Pairs of equal arms guide each wheel of a six-wheeled service robot up and down, and 1,200 arms are needed a year. Each swings about 25° in all between two parallel 10 mm pins, 94 mm apart: the inner pin crosses a 60.4 mm gap in the body's bracket, the outer one a 60 mm gap in the wheel's upright. At both ends of each pivot a plastic bush, 12 mm outside and with a flange 18 mm across and 1 mm thick, lies between arm and pin. When a wheel strikes a door sill, the worst-loaded arm takes 1.55 kN along its pins, acting 222 mm from the inner pin; floor water and disinfectant splash it.

The two pivots are parallel and the arm needs the same section all the way across, so it can be a slice of one extruded profile. At 1,200 a year that pays for a die, and leaves only sawing and two reamed bores. I take 6061-T6, anodised against the disinfectant.

The profile has two 20 mm bosses, 94 mm apart, joined by a 6 mm web with 8 mm fillets. The 12 mm bores leave 4 mm of wall round the bushes.

A slice is 57.4 mm wide. With two 1 mm flanges that makes 59.4 mm, which leaves 0.6 mm of play in the upright and 1 mm in the bracket. The width also takes the blow: 1,550 N × 222 mm = 344 N m, on a web of 6 × 57.4² / 6 = 3,295 mm³, gives 104 MPa, under half the alloy's yield strength.

The part in FreeCAD (millimetres):

```python
"""Suspension arm."""

import math

import FreeCAD as App
import Part
from FreeCAD import Vector

ARM_L = 94
ARM_W = 57.4
ARM_BOSS = 20
ARM_WEB = 6
BUSH_OD = 12
FILLET_R = 8


def arm_outline():
    z = -ARM_W / 2
    boss_r = ARM_BOSS / 2

    # centre of the fillet between the left boss and the web
    fy = ARM_WEB / 2 + FILLET_R
    fx = math.sqrt((boss_r + FILLET_R) ** 2 - fy ** 2)

    # fillet ends on the boss (b) and on the web (w), with its midpoint (m)
    k = boss_r / (boss_r + FILLET_R)
    bx, by = fx * k, fy * k
    wx, wy = fx, ARM_WEB / 2
    mid = (math.atan2(fy, fx) + 2.5 * math.pi) / 2
    mx = fx + FILLET_R * math.cos(mid)
    my = fy + FILLET_R * math.sin(mid)

    def arc(p1, p2, p3):
        return Part.Arc(Vector(*p1, z), Vector(*p2, z), Vector(*p3, z)).toShape()

    def line(p1, p2):
        return Part.LineSegment(Vector(*p1, z), Vector(*p2, z)).toShape()

    return Part.Wire([
        arc((bx, by), (-boss_r, 0), (bx, -by)),
        arc((bx, -by), (mx, -my), (wx, -wy)),
        line((wx, -wy), (ARM_L - wx, -wy)),
        arc((ARM_L - wx, -wy), (ARM_L - mx, -my), (ARM_L - bx, -by)),
        arc((ARM_L - bx, -by), (ARM_L + boss_r, 0), (ARM_L - bx, by)),
        arc((ARM_L - bx, by), (ARM_L - mx, my), (ARM_L - wx, wy)),
        line((ARM_L - wx, wy), (wx, wy)),
        arc((wx, wy), (mx, my), (bx, by)),
    ])


arm = Part.Face(arm_outline()).extrude(Vector(0, 0, ARM_W))
for x in (0, ARM_L):
    arm = arm.cut(Part.makeCylinder(BUSH_OD / 2, ARM_W + 2, Vector(x, 0, -ARM_W / 2 - 1)))

result = arm
Part.show(result)
```
